The deck of an underwater robot ends in an upright wall that carries the digging arm's pivot. Datum: the deck's underside on the middle plane; all depths are downward.

- Two upright keels end against its back, their outer faces 312 mm from the middle. The belts run at 330 mm.
- Two pivot brackets, 170 mm wide and 16 mm thick, are welded to its front, with their tops at depths 146 and 319 mm. Cross ribs back them up.
- The brackets push and pull with up to 70 kN (upper) and 90 kN (lower).
- A cylinder's rod and its lugs move through the wall, 60 to 150 mm right of the middle, at depths 198 to 303.
- Hose bundles of 130 x 80 mm cross 195 mm to each side at depth 100; a 64 mm bundle crosses in the middle at depth 80.
- Nothing may hang below depth 385.
- 20 a year.

One flat plate, 632 x 355 x 16 mm, closes the front between the keels. It stands 4 mm past their outer faces, which leaves a ledge for the weld, and 14 mm short of the belts.

The plate alone could not carry the brackets. With 90 kN on the lower one and keels 584 mm apart, the moment is about 11 kN m, and a 150 mm strip of 16 mm plate would see over 1,700 MPa. So it works as the front flange of the ribs. The cylinder's window starts 0.5 mm above the lower bracket, whose top weld must stop short there.

The cylinder's window is 160 x 130 mm, centred 120 mm to the right at depth 253. It clears the moving lugs by at least 10 mm. The hoses get two windows of 150 x 100 mm with 40 mm corners, which have no sharp corner to chafe on, and a 70 mm hole in the middle. All of this is one laser program in S355. The laser leaves the rims of the hose openings sharp, so they must be ground round to at least 1 mm on both faces, and the bundles wear spiral guard there. The middle hole leaves only 3 mm round its 64 mm bundle, so the guard in it may be 2 mm thick at most.

CAD program (FreeCAD, mm):

```python
"""Front plate.

x points to the robot's left, y up from the floor, z forward from the plate's back.
The deck's underside, from which the brief measures depths, lies at y = 505.
"""

import FreeCAD as App
import Part
from FreeCAD import Vector

DECK_Z = 525
DECK_T = 20
FRONT_T = 16
FRONT_Z = 150
FRONT_W = 632
FRONT_WINDOW, FRONT_WINDOW_SIZE = (-120, 252), (160, 130)
FRONT_PORTS, FRONT_PORT_SIZE, TILT_PORT, TILT_PORT_D = ((-195, 405), (195, 405)), (150, 100), (0, 425), 70
UNDER_DECK = DECK_Z - DECK_T


def rectangle(long, wide, radius=0, at=(0, 0)):
    """A block as thick as the plate, centred on at, with its upright edges rounded."""
    block = Part.makeBox(long, wide, FRONT_T, Vector(at[0] - long / 2, at[1] - wide / 2, 0))
    if radius:
        block = block.makeFillet(radius, [e for e in block.Edges if e.BoundBox.ZLength > FRONT_T / 2])
    return block


shape = rectangle(FRONT_W, UNDER_DECK - FRONT_Z, 0, (0, (UNDER_DECK + FRONT_Z) / 2))
holes = [Part.makeCylinder(TILT_PORT_D / 2, FRONT_T, Vector(*TILT_PORT, 0))]
windows = [rectangle(*FRONT_WINDOW_SIZE, 20, FRONT_WINDOW), *[rectangle(*FRONT_PORT_SIZE, 40, at) for at in FRONT_PORTS]]

result = shape.cut(windows + holes)
Part.show(result)
```
